Inside a pipe turning machine, a reducer's output shaft must drive a parallel shaft 156 mm above it at the same speed. Both shaft ends are alike: 18 mm in diameter, 40 long from the shoulder, with a 6 x 6 x 28 key centred 19 from the shoulder. One gear design should serve both ends, so 120 are needed a year.

Speed is up to 70 rpm. The torque is 14 N m in steady work and 27 N m at peaks, in both directions. The reducer can be shifted 1.5 mm up or down to set the mesh. The gears run under a hood that is 166 wide inside, with open-gear grease and some dust. Nothing closes off the shaft ends, so the gear must be kept from wandering off its shaft.

Equal speed at 156 centres means a pitch diameter of 156 for both gears. Module 3 with 52 teeth gives exactly that. The tips reach 162, which leaves 2 mm to the hood on each side.

The load is light: 27 / 0.078 = 350 N at the teeth. On a 20 mm face this bends them with about 350 / (20 x 3 x 0.41) = 14 MPa. Wear in dusty grease matters more, so the gear is of C45, turned and hobbed, with induction-hardened teeth. Each tooth is cut 0.2 thin for backlash, and the reducer's shift does the rest.

A hub 42 across and 19 long brings the length to 39, so the gear fills the shaft end and covers the whole key. An M6 set screw through the hub, a quarter turn from the keyway, holds it in place.

Eight 25 mm holes on a 94 circle take out about 0.6 kg and leave webs of 11 between them.

The model, in build123d:

```python
"""Spur gear. Module 3, 52 teeth; at 0.6 m/s it runs in open-gear grease"""

import math
from build123d import *

MODULE = 3
STUB_D = 18
GEAR_TEETH, GEAR_FACE, GEAR_HUB, GEAR_BACKLASH = 52, 20, 19, 0.2
PITCH = {3: 0.5, 4: 0.7, 5: 0.8, 6: 1, 8: 1.25, 10: 1.5, 12: 1.75, 16: 2, 24: 3}
DOWN = (0, 0, -1)
NEAR = (0, -1, 0)
ON_END = (Align.CENTER, Align.CENTER, Align.MIN)
CUT = Mode.SUBTRACT
HOLES = []
PROFILES = []


def polar(r, angle, *z):
    return (r * math.cos(math.radians(angle)), r * math.sin(math.radians(angle)), *z)


def circle_of(pcd, count, start=0):
    return [polar(pcd / 2, start + 360 * k / count) for k in range(count)]


def at_z(z, points):
    return [(x, y, z) for x, y in points]


def block(x0, x1, y0, y1, z0, z1, mode=Mode.ADD):
    with Locations((min(x0, x1), min(y0, y1), min(z0, z1))):
        Box(abs(x1 - x0), abs(y1 - y0), abs(z1 - z0), align=Align.MIN, mode=mode)


def barrel(d, length, along, *starts, mode=Mode.ADD):
    with Locations(*[Plane(start, z_dir=along) for start in starts]):
        Cylinder(d / 2, length, align=ON_END, mode=mode)


def turned(*corners, mode=Mode.ADD):
    """A body of revolution about z. A corner is (diameter, z) or (diameter, z, chamfer)."""
    sharp, outline = [Vector(c[0] / 2, c[1]) for c in corners], []
    for k, corner in enumerate(corners):
        here, sides = sharp[k], (sharp[k - 1], sharp[(k + 1) % len(sharp)])
        outline += [here + (side - here).normalized() * corner[2] for side in sides] if len(corner) > 2 else [here]
    PROFILES.append([(p.X, p.Y) for p in outline])
    with BuildSketch(Plane.XZ) as section:
        Polygon(*PROFILES[-1], align=None)
    revolve(section.sketch, Axis.Z, mode=mode)


def hole(kind, d, depth, along, mouths, **more):
    HOLES.extend(dict(kind=kind, d=d, depth=depth, at=tuple(mouth), along=tuple(along), **more) for mouth in mouths)
    barrel(d, depth, along, *mouths, mode=CUT)


def drill(d, depth, along, *mouths):
    """A through hole."""
    hole("drill", d, depth, along, mouths, through=True)


def tap(m, depth, along, *mouths, through=False, **fine):
    """A metric thread, coarse unless a pitch is given. A blind one is drilled three pitches deeper."""
    hole("tap", m, depth, along, mouths, through=through, **fine)
    if not through:
        barrel(m - PITCH[m], depth + 3 * PITCH[m], along, *mouths, mode=CUT)


def keyway(width, to, z0, z1):
    block(0, to, -width / 2, width / 2, z0, z1, CUT)


def gear_outline(teeth, backlash):
    """Involute teeth of 20 degrees, with a gap on +x."""
    r, step = MODULE * teeth / 2, 360 / teeth
    base, root, tip = r * math.cos(math.radians(20)), r - 1.25 * MODULE, r + MODULE
    involute = lambda radius: math.degrees(math.tan(a := math.acos(min(base / radius, 1))) - a)
    half_gap = lambda radius: step / 4 + math.degrees(backlash / 2 / r) + involute(radius) - involute(r)
    radii = [root + (tip - root) * k / 4 for k in range(5)]
    with BuildSketch() as outline:
        with BuildLine():
            for a in (k * step for k in range(teeth)):
                ThreePointArc(polar(root, a - half_gap(root)), polar(root, a), polar(root, a + half_gap(root)))
                Spline(*[polar(q, a + half_gap(q)) for q in radii])
                ThreePointArc(polar(tip, a + half_gap(tip)), polar(tip, a + step / 2), polar(tip, a + step - half_gap(tip)))
                Spline(*[polar(q, a + step - half_gap(q)) for q in reversed(radii)])
        make_face()
    return outline.sketch


top = GEAR_FACE + GEAR_HUB
with BuildPart() as gear:
    extrude(gear_outline(GEAR_TEETH, GEAR_BACKLASH), GEAR_FACE)
    turned((0, 0), (44, 0), (44, GEAR_FACE), (42, GEAR_FACE + 1), (42, top, 1), (0, top))
    turned((0, 0), (STUB_D + 0.6, 0), (STUB_D, 0.3), (STUB_D, top - 0.3), (STUB_D + 0.6, top), (0, top), mode=CUT)
    keyway(6, STUB_D / 2 + 2.8, 0, top)
    drill(25, GEAR_FACE, DOWN, *at_z(GEAR_FACE, circle_of(94, 8, 22.5)))
    tap(6, 14, NEAR, (0, 21, top - GEAR_HUB / 2), through=True)

result = gear.part
```
